At the shoulder and elbow of our robot arm, a fork grips a servo module from both ends. One prong is driven. The other only has to turn freely about the same axis, and this part connects it.

Start from the module's rear cover, a fixed flat face. The prong is a 3 mm plate whose inner face runs 6 mm away from it. Eight M3 x 8 screws on a 38 mm circle come through the prong. Nothing may touch the cover as it turns.

A fixed pin stands on the axis and carries a sealed ball bearing, 12 x 21 x 5. The bearing slides on that pin, so it must be held tight on its outside. The bearing may fill the space from 1 to 6 mm off the cover.

Half of a 6.7 kg arm with payload hangs here, about 100 N with shocks. Swinging the arm sideways loads the joint more: the waist drive gives up to 70 N m, and this bearing and the driven prong's take it as a pair of forces. At the shoulder they are 117 mm apart, which makes 600 N. At the elbow they are only 98.5 mm apart, and with the upper arm upright nearly the whole 70 N m arrives there: up to 710 N. The joint stands in rain. Yearly need: 24.

Everything has to happen within 6 mm, and the bearing takes 5 of them. So bearing and screws lie side by side in one flat ring, not one behind the other.

The disc is turned from 6061-T6 and anodised, 46 mm across and 5.5 thick, with 0.5 mm of air to the cover. Its bore is 20.99, a light press on the bearing's outer ring. A lip 0.5 thick and 1 mm wide at the cover's side stops the bearing level with the outer face. The bore has a 0.4 mm lead-in.

The eight M3 threads run right through. An 8 mm screw, less the 3 mm plate, reaches 5 mm in, so its tip stays 1 mm off the cover. Between threads and bearing seat there are 7 mm of metal, so tightening the screws hardly disturbs the fit.

At 710 N the bearing presses on its seat with 710 / (21 x 5), or about 7 MPa, so aluminium is ample. One chucking for bore and outer face keeps the prong square to its axis.

CAD program (CadQuery, mm):

```python
"""Idler disc 54. z = 0 is the face of the rear cover."""

import cadquery as cq

GAP = 6
RING_SCREWS = 8
IDLER_BEARING = (12, 21, 5)

disc_d = 46
circle = 38  # the ring of screws on the disc

LEAD_IN = 0.4
SEAT_GRIP = 0.01

r, seat, low = disc_d / 2, (IDLER_BEARING[1] - SEAT_GRIP) / 2, GAP - IDLER_BEARING[2]

disc = (
    cq.Workplane("XY", origin=(0, 0, low / 2))
    .circle(r)
    .circle(seat - 1)
    .extrude(GAP - low / 2)
    .faces(">Z")
    .workplane()
    .circle(seat)
    .cutBlind(-IDLER_BEARING[2])
    .faces(">Z")
    .edges()
    .chamfer(LEAD_IN)
    .faces(">Z")
    .workplane()
    .polarArray(circle / 2, 0, 360, RING_SCREWS)
    .hole(3)
)

result = disc
```
